This housing carries one arm of a duct robot and the drive that swings it. Measure x from the plate it bolts to, z from the duct's axis, y from the middle.

- Plate: four M3 at y ±14.7, z 46 and 71.5.
- Arm's pin: x 29, z 80, in flanged bushes, 8 mm outside; arm 28 wide. It swings −5° to +22°; just beyond, stop its toes (x 40, z 69.8) and its heel's underside (z 91).
- Lead screw: z 59, in a 7 mm bush; thrust bearing 12 x 4.5, seat at x 13, pushed plateward with up to 595 N.
- Nut: 11 high, 17 wide; its rear end comes back to x 19.65. It pushes a fork, 17 wide, that hangs from the arm's pin and passes z 68.5 between x 23 and 36.
- Screw's end keeper: x 44.5, two M3 at y ±13.
- Motor: 20 mm, z 39.25, face at x 12.5, boss 7, two M2.5 at y ±7.5.
- Gears: 27 and 14.5 mm across, x 1 to 9.7.
- Angle sensor: −y flank, screw at x 29, z 67.

Dusty. Sixty a year.

Three parallel or crossing axes in one small block, with pockets from every side, suit sintered PA12 better than a milled part. Sintering alone will not hold the gears' 19.75 mm spacing, so the seats of screw bush, motor boss and pivot bushes are reamed in one jig. Printed at their finished 7, 7.1 and 8 mm, they would leave the reamer nothing to correct, so the program draws them 0.6 mm smaller. Each can then be shifted by up to 0.2 mm into its place; beyond that, motor and thrust bearing would bind in their printed bores.

The block is 46 mm long and 38 wide. A 3 mm wall between the gears and the thrust bearing takes the screw's push: 595 N on the ring between 7 and 12 mm is 8 MPa. The gears run in round chambers open to the plate, which closes them but for two 3.5 mm holes, above and below, for the set screws' key. Left open, these would let dust in to the gears, so both are taped over once the screws are tight.

The nut slides in a channel with 0.5 mm of play at each side. The channel ends at x 19.1, so a nut that overruns lands on nylon after about half a millimetre. Two lugs at z 79 catch the arm beyond +22°, and the deck at z 68.5 catches it beyond −5°.

The plate's and the keeper's screws go into heat-set inserts. Pockets from below, round the keeper's inserts, save mass.

The model, in CadQuery:

```python
"""Shoulder housing. The plate's face is at x = -87 here: add 87 for the brief's x. y and z are the brief's."""

import cadquery as cq

PIVOT = (-58, 80)
CLEAR = {2: 2.4, 2.2: 2.6, 2.5: 2.9, 3: 3.4, 4: 4.5, 6: 6.6}
PILOT = {2.2: 1.7, 2.9: 2.3}
INSERT_D = 4
INSERT_HOLE_L = 8
SLIP = 0.2  # clearance a side of the motor and under the keeper, and on the thrust bearing's diameter
LEAD_IN = 0.4
REAM_STOCK = 0.6  # by which the seats are printed under size, so that the jig's reamers can correct their places
GEARMOTORS = {25: dict(gearbox=21, can=31, pitch=17, screw=3, shaft=12.5), 20: dict(gearbox=19, can=25, pitch=15, screw=2.5, shaft=11.5)}
MOTOR_BOSS_D = 7
MOTOR_SEAT_D = MOTOR_BOSS_D + 0.1
SPUR_MODULE = 0.5
ARM_PINION_TEETH = 27
ARM_GEAR_TEETH = 52
SHOULDER_X, SHOULDER_HALF, SHOULDER_BOTTOM, SHOULDER_DECK, SHOULDER_TOP = (-87, -41), 19, 41, 68.5, 90
SHOULDER_WALL_Y, CHEEK_SCREW = 15.3, (-49, 83)
SHOULDER_SCREWS = [(y, z) for z in (46, 71.5) for y in (-14.7, 14.7)]
FORK_R = 21
SCREW_Z = PIVOT[1] - FORK_R
NUT_SIZE = (11, 17)
NUT_STOP_X = -67.9  # the folding nut lands on the housing here, short of the screw's turning collar
ARM_MOTOR_X, ARM_MOTOR_Z = -74.5, SCREW_Z - SPUR_MODULE * (ARM_PINION_TEETH + ARM_GEAR_TEETH) / 2
GEAR_WALL_X = -77
GEAR_SCREW_X = -79.7
THRUST_X, THRUST_D, THRUST_L, SCREW_BUSH_D = -74, 12, 4.5, 7  # F6-12M
KEEPER_X = -42.5
KEEPER_PITCH = 26
KEEPER_TOP = 6
BUSH_D = 8
SENSOR_EAR_Z = 67

PLANES = {"X": ("YZ", 1), "Y": ("XZ", -1), "Z": ("XY", 1)}  # each axis's workplane, and the sense of its normal


def block(xs, ys, zs):
    """A box between two values of each of x, y and z."""
    spans = (xs, ys, zs)
    size = [abs(b - a) for a, b in spans]
    return cq.Workplane("XY").box(*size, centered=False).translate(tuple(min(span) for span in spans))


def rods(axis, a, b, d, *centres):
    name, sense = PLANES[axis]
    return cq.Workplane(name).workplane(offset=sense * a).pushPoints(centres).circle(d / 2).extrude(sense * (b - a))


def seat(axis, mouth, floor, d, centre):
    """A bore to be reamed to d, with the finished bore's lead-in at the mouth."""
    name, sense = PLANES[axis]
    plane = cq.Workplane(name).workplane(offset=sense * mouth).plane
    inward = plane.zDir * (sense * (floor - mouth))
    lead_in = cq.Solid.makeCone(d / 2 + LEAD_IN, d / 2, LEAD_IN, plane.toWorldCoords(centre), inward)
    return rods(axis, mouth, floor, d - REAM_STOCK, centre).union(cq.Workplane(obj=lead_in))


KEEPER_SCREWS = [(side * KEEPER_PITCH / 2, SCREW_Z) for side in (-1, 1)]

x0, x1 = SHOULDER_X
screw, motor, gearmotor, (nut_h, nut_w), play = (0, SCREW_Z), (0, ARM_MOTOR_Z), GEARMOTORS[20], NUT_SIZE, 0.5
sleeve_d, sleeve_end, gear_room_d, pinion_room_d, gear_top, lug_top, side_wall, fork_x = 25, -50, 28.6, 21.4, 75.5, 79, 2.5, (-66, -48)
width = (-SHOULDER_HALF, SHOULDER_HALF)
nut_y = (-nut_w / 2 - play, nut_w / 2 + play)

housing = (
    block(SHOULDER_X, width, (SHOULDER_BOTTOM, SHOULDER_DECK))
    .edges("|X")
    .fillet(2)
    .union(block((x0, GEAR_WALL_X + 1), width, (SCREW_Z, gear_top)))
    .union(rods("X", x0, sleeve_end, sleeve_d, motor))
)

cheek = [(x0, SCREW_Z), (x1, SCREW_Z), (x1, gear_top), (-48, SHOULDER_TOP), (-74, SHOULDER_TOP), (-82, lug_top), (x0, lug_top)]
for side in (-1, 1):
    housing = housing.union(
        cq.Workplane("XZ", origin=(0, side * SHOULDER_WALL_Y, 0))
        .polyline(cheek)
        .close()
        .extrude(-side * (SHOULDER_HALF - SHOULDER_WALL_Y))
    )
    housing = housing.union(block((x0, x0 + 3), (side * 10, side * SHOULDER_HALF), (SCREW_Z, lug_top)))  # the arm's outer stop
    for end, top in ((KEEPER_X - INSERT_HOLE_L - 2, SHOULDER_DECK - 4), (KEEPER_X - 2, SCREW_Z - INSERT_D - 1)):  # it is lightened from below, round the keeper's inserts
        housing = housing.cut(block((GEAR_WALL_X + 2, end), (side * 11.5, side * (SHOULDER_HALF - side_wall)), (SHOULDER_BOTTOM - 1, top)))
    housing = housing.cut(seat("Y", side * SHOULDER_WALL_Y, side * SHOULDER_HALF, BUSH_D, PIVOT))

housing = (
    housing.cut(rods("X", x0, GEAR_WALL_X, gear_room_d, screw))
    .cut(rods("X", x0, GEAR_WALL_X, pinion_room_d, motor))
    .cut(block((NUT_STOP_X, x1), nut_y, (SCREW_Z - nut_h / 2 - play, SCREW_Z + nut_h / 2 + 2 * play)))
    .cut(block(fork_x, nut_y, (SCREW_Z, SHOULDER_DECK)))
    .cut(rods("X", THRUST_X, x1, THRUST_D + SLIP, screw))
    .cut(rods("X", THRUST_X + THRUST_L / 2, x1, THRUST_D + 1.4, screw))
    .cut(seat("X", GEAR_WALL_X, THRUST_X, SCREW_BUSH_D, screw))
    .cut(block((KEEPER_X, x1), width, (SCREW_Z - KEEPER_TOP - SLIP, SHOULDER_DECK)))
    .cut(rods("X", ARM_MOTOR_X, x1, 20 + 2 * SLIP, motor))
    .cut(seat("X", ARM_MOTOR_X, GEAR_WALL_X, MOTOR_SEAT_D, motor))
    .cut(rods("X", GEAR_WALL_X, ARM_MOTOR_X, CLEAR[2.5], *((side * gearmotor["pitch"] / 2, ARM_MOTOR_Z) for side in (-1, 1))))
    .cut(rods("Z", ARM_MOTOR_Z - sleeve_d, gear_top, 3.5, (GEAR_SCREW_X, 0)))  # for the key to both gears' set screws; taped over once they are tight
    .cut(rods("X", x0, x0 + INSERT_HOLE_L, INSERT_D, *SHOULDER_SCREWS))
    .cut(rods("X", KEEPER_X, KEEPER_X - INSERT_HOLE_L, INSERT_D, *KEEPER_SCREWS))
    .cut(rods("Y", -SHOULDER_HALF, -SHOULDER_HALF + 5.5, PILOT[2.2], (PIVOT[0], SENSOR_EAR_Z)))
    .cut(rods("Y", SHOULDER_WALL_Y, SHOULDER_HALF, PILOT[2.2], CHEEK_SCREW))  # a 2.2 x 4.5 tapping screw plugs this hole; it holds nothing
)

result = housing
```
